The drive sprocket of a small tracked robot hangs on the shaft of its gearmotor. This part connects the two. Distances are from the motor's mounting face.

- Motor shaft: 4 mm, 3.5 mm over its flat, ending at 14.5; the flat covers the last 11 mm. The outer face of a retaining ring at 3.0 can serve as a stop.
- Inner sprocket disc: 2 mm thick, inner face at 12.8. Its bore is 10.2 mm with a flat 3.9 mm from the axis.
- Outer sprocket disc: inner face at 40.8, with a 4.3 mm centre hole.
- The body's side plate ends at 2.0. The sprocket must come off with hand tools from the gap between plate and inner disc.
- Stall torque 0.87 N m, both ways, with a 35 N track pull.
- The sprocket must line up with its track without measuring.
- Yearly quantity: 4,000.

Length does the aligning here. The part runs from the retaining ring at 3.0 to the outer disc at 40.8, so it is 37.8 mm long. Pushed home on the ring, it puts the sprocket in line.

I turn it from 6061-T6 bar at 10 mm diameter, which is light and threads well. The bore is 4 mm H7 and 12.5 deep, and takes the 11.5 mm of shaft beyond the ring. Two M3 set screw holes, 3.5 and 7.5 mm from the motor end, bear on the shaft's flat and lie in the open gap. The 3 mm wall gives each six threads.

A flat milled 3.8 mm from the axis keys the inner disc. It starts 0.3 mm before that disc, so the shoulder never holds it off. If the flat's edge alone took the stall torque, it would see about 870 / 3.2 = 270 N.

The far end is tapped M4, 11 mm deep, so a screw can draw the outer disc against it.

The part in FreeCAD (millimetres):

```python
"""Coupling. Motor end on z = 0; flat and set screws toward -x."""

from math import radians, tan

import FreeCAD as App
import Part
from FreeCAD import Vector

SHEET = 2
PLATE_X = 75.5  # inner face
SPROCKET_X, SPROCKET_PILLAR_L = 88.3, 26  # inner face; gap between the discs
COUPLING_D, SET_SCREW_Z = 10, (3.5, 7.5)
COUPLING_FLAT = 3.8
SHOULDER_GAP = 0.3
COUPLING_BORE_DEPTH = 12.5
COUPLING_M4_DEPTH = 11
LEAD_IN, POINT = 0.3, 20  # chamfers; slope of a 140 degree drill point
SHAFT_D = 4
BOSS_L = 2.5
CLUSTER_PLAY = 0.1
RING_T = 0.4  # the output shaft's retaining ring
RING_Z = BOSS_L + CLUSTER_PLAY
COUPLING_NECK = SPROCKET_X - PLATE_X - RING_Z - RING_T  # pushed home against the ring, the sprocket is in line with its track
COUPLING_L = COUPLING_NECK + SHEET + SPROCKET_PILLAR_L


def tapped_hole(d, pitch, depth):
    """Half section of a blind tapped hole from z = 0 up: thread, tap drill and point."""
    core, drilled = (d - pitch) / 2, depth + 3 * pitch
    return [(d / 2, 0), (d / 2, depth), (core, depth), (core, drilled), (0, drilled + core * tan(radians(POINT)))]


r, bore, pilot, drilled = COUPLING_D / 2, SHAFT_D / 2, SHAFT_D / 2 - 0.1, COUPLING_BORE_DEPTH + 1
profile = [(0, drilled + pilot * tan(radians(POINT))), (pilot, drilled), (pilot, COUPLING_BORE_DEPTH),
           (bore, COUPLING_BORE_DEPTH), (bore, LEAD_IN), (bore + LEAD_IN, 0),  # H7 for the gearmotor's 4 mm shaft
           (r - LEAD_IN, 0), (r, LEAD_IN), (r, COUPLING_L - LEAD_IN), (r - LEAD_IN, COUPLING_L),
           *((x, COUPLING_L - z) for x, z in tapped_hole(4, 0.7, COUPLING_M4_DEPTH))]
points = [Vector(x, 0, z) for x, z in profile]
coupling = Part.Face(Part.makePolygon(points + points[:1])).revolve(Vector(0, 0, 0), Vector(0, 0, 1), 360)

flat = Part.makeBox(r, COUPLING_D, COUPLING_L,
                    Vector(-COUPLING_FLAT - r, -COUPLING_D / 2, COUPLING_NECK - SHOULDER_GAP))
coupling = coupling.cut(flat)
for z in SET_SCREW_Z:
    coupling = coupling.cut(Part.makeCylinder(3 / 2, r + 1, Vector(0, 0, z), Vector(-1, 0, 0)))  # M3

result = coupling
Part.show(result)
```
